- Two of these carry a long cable tray above a moving gantry, one at each end.
- Datum: the post's axis, with Z = 0 on top of the aluminium block that it stands on.
- Block: top face 48 x 24 mm, centred on the axis, with an M8 thread 17 mm deep in a 20 mm hole. Two 14.5 mm counterbores lie 13 mm to either side of the axis, along the 48 mm.
- Tray: 2 mm steel sheet, underside at Z = 115. It is held by an M6 x 12 button-head screw from above.
- Load: 100 N sideways at the top, when someone leans on the tray. Tray and cables weigh about 3 kg.
- Dry, slightly oily air; constant small jerks.
- 300 pieces a year.

Everything about this post is round, so it is turned from bright 11SMnPb30 bar, which cuts fast and threads cleanly, and then blackened.

The sideways load gives 100 x 115 = 11,500 N mm at the foot. The thread alone shouldn't bend, so a 20 mm shoulder seats on the block, inside its 24 mm width. The counterbores cut into that seat and leave a lever of 7.9 mm. The M8 stud must then clamp with about 1,450 N, which a light tightening gives. A 6.2 mm neck, 3 mm long, lets the thread run out so that the shoulder seats fully.

The stud is 14 mm long and stays clear of the hole's end. The top has an M6 thread 13 mm deep, and the screw reaches 10 mm into it. There are no flats, so the post is tightened with a strap.

CAD program (build123d, mm):

```python
"""Tray post."""

import math
from functools import cache
from build123d import *

UP = (0, 0, 1)
RIGHT = (1, 0, 0)
BACK = (0, 1, 0)
CUT = Mode.SUBTRACT
CORE = {2: 1.6, 2.5: 2.05, 3: 2.5, 4: 3.3, 5: 4.2, 6: 5, 8: 6.8, 10: 8.5, 12: 10.2, 20: 17.5}


def facing(at, way):
    return Plane(at, x_dir=BACK if way[0] else RIGHT, z_dir=way).location


def outline(corners):
    """A sketch from its corners (u, v); a third number rounds that corner."""
    with BuildSketch() as sketch:
        with BuildLine():
            Polyline([c[:2] for c in corners], close=True)
        make_face()
        for radius in {c[2] for c in corners if len(c) > 2 and c[2]}:
            fillet([sketch.vertices().sort_by_distance((*c[:2], 0))[0] for c in corners if c[2:] == (radius,)], radius)
    return sketch.sketch


def turned(profile, at=(0, 0, 0), way=UP, mode=Mode.ADD):
    """Revolves an outline (radius, height) about the line through at."""
    revolve(facing(at, way) * (Plane.XZ * outline(profile)), Axis(at, way), mode=mode)


@cache
def drill(d, depth, thread=0, thread_depth=0):
    """The room that a 118 degree drill leaves under z = 0, and the tap after it."""
    mouth = [(thread / 2, 0), (thread / 2, -thread_depth), (d / 2, -thread_depth)] if thread else [(d / 2, 0)]
    with BuildPart() as room:
        turned([(0, 0), *mouth, (d / 2, -depth), (0, -depth - d / 2 / math.tan(math.radians(59)))])
    return room.part


def blind_holes(d, points, way, depth, thread_depth=0):
    """Drilled holes whose mouths look along way; with thread_depth, d is the thread."""
    with Locations(*[facing(p, way) for p in points]):
        add(drill(CORE[d], depth, d, thread_depth) if thread_depth else drill(d, depth), mode=CUT)


SEAT_Z = 985
Y_STOP_TOP = SEAT_Z + 65
CHAIN_TRAY_Z = 1165
POST_D, POST_STUD, POST_RELIEF, POST_SOCKET = 20, 14, (6.2, 3), 13

r, high, (neck, relief) = POST_D / 2, CHAIN_TRAY_Z - Y_STOP_TOP, POST_RELIEF
with BuildPart() as post:
    turned([(0, -POST_STUD), (3.2, -POST_STUD), (4, 0.8 - POST_STUD), (4, -relief), (neck / 2, -relief), (neck / 2, 0), (r - 0.5, 0), (r, 0.5), (r, high - 0.5), (r - 0.5, high), (0, high)])
    blind_holes(6, [(0, 0, high)], UP, POST_SOCKET + 3, POST_SOCKET)

result = post.part
```
